A lever turns inside a bracket made of two parallel brass shields, each 0.3 mm thick. Design the pivot that joins them.

All heights are from the inner face of the far shield. The near shield lies from 2.1 to 2.4 mm. Its hole is 1.35 mm, and the far one's is 0.85 mm. The lever is 0.8 mm thick with a 1.15 mm hole, and its outer face must come no higher than 1.9 mm, so that it never rubs on the near shield. Other joints keep it from sinking.

The lever turns 22.5° and pulls sideways with up to 24 N. The pivot must not clamp it, nor draw the shields together. A watch rests on the outside, so keep the ends smooth and within 0.4 mm of the shields. The joint is closed after gilding. Yearly need: 80,000.

The shields must stay 2.1 mm apart however hard the joint is closed, so the rivet stands on its own shoulder. Only the far shield is clinched, between that shoulder and a 0.8 mm tenon flared to 1.4 mm.

Above the shoulder a 1.05 mm journal runs to 1.9 mm. There it steps to a 1.3 mm collar, which is wider than the lever's hole and keeps the lever 0.2 mm off the near shield. The collar passes through that shield, and a 1.6 mm head closes the outside. Head and flare are 0.25 mm high, with edges rounded to 0.15 mm for the watch.

With 24 N on the lever, the journal bends at about 115 MPa. That is near the yield of annealed brass, so samples must be load tested.

I choose brass C260, cold headed at this volume. The 0.5 mm bore is drilled after heading, since it runs through all 3.2 mm of the rivet, too deep for so thin a punch. The rivet is annealed before gilding, so that the tenon flares without splitting.

The model, in OpenSCAD:

```openscad
// Bracket rivet. Its journal spans the bracket, so that flaring clinches the far shield alone and leaves the lever free.

$fn = 96;

SHEET = 0.3; // each shield of the bracket
PLAY = 0.05;
LEVER_T = 0.8;
COIL_D = 2; // a spring that lies between the shields and sets their distance
INSIDE = COIL_D + 2 * PLAY;
BORE = 0.5;
HEAD_D = 1.6;
FLARE_D = 1.4;
HEAD_H = 0.25;
HEAD_R = 0.15;
TENON_D = 0.8;
JOURNAL_D = 1.05;
COLLAR_D = 1.3; // the collar keeps a lever off the bracket's shield
JOURNAL_L = INSIDE / 2 + PLAY + LEVER_T;
PIVOT_STEPS = [[JOURNAL_D, 0, JOURNAL_L], [COLLAR_D, JOURNAL_L, INSIDE + SHEET]];

function arc(centre, r, from, to) =
    [for (a = [from : 360 / $fn : to]) centre + r * [cos(a), sin(a)]];

// Half section of [diameter, from z, to z] steps around the bore.
module step_profile(steps) {
    for (s = steps)
        polygon([[BORE / 2, s[1]], [s[0] / 2, s[1]], [s[0] / 2, s[2]], [BORE / 2, s[2]]]);
}

// Half section of a head that stands on z = 0, its end rounded at the rim and at the bore.
module head_profile(d) {
    polygon(concat(
        [[BORE / 2, 0], [d / 2, 0]],
        arc([d / 2 - HEAD_R, HEAD_H - HEAD_R], HEAD_R, 0, 90),
        arc([BORE / 2 + HEAD_R, HEAD_H - HEAD_R], HEAD_R, 90, 180)
    ));
}

// A hollow rivet with its shoulder at z = 0, its steps and head above and its flared tenon below.
module rivet(tenon, steps) {
    top = steps[len(steps) - 1][2];
    rotate_extrude()
        union() {
            translate([0, -tenon])
                mirror([0, 1])
                    head_profile(FLARE_D);
            step_profile(concat([[TENON_D, -tenon, 0]], steps));
            translate([0, top])
                head_profile(HEAD_D);
        }
}

rivet(SHEET, PIVOT_STEPS);
```
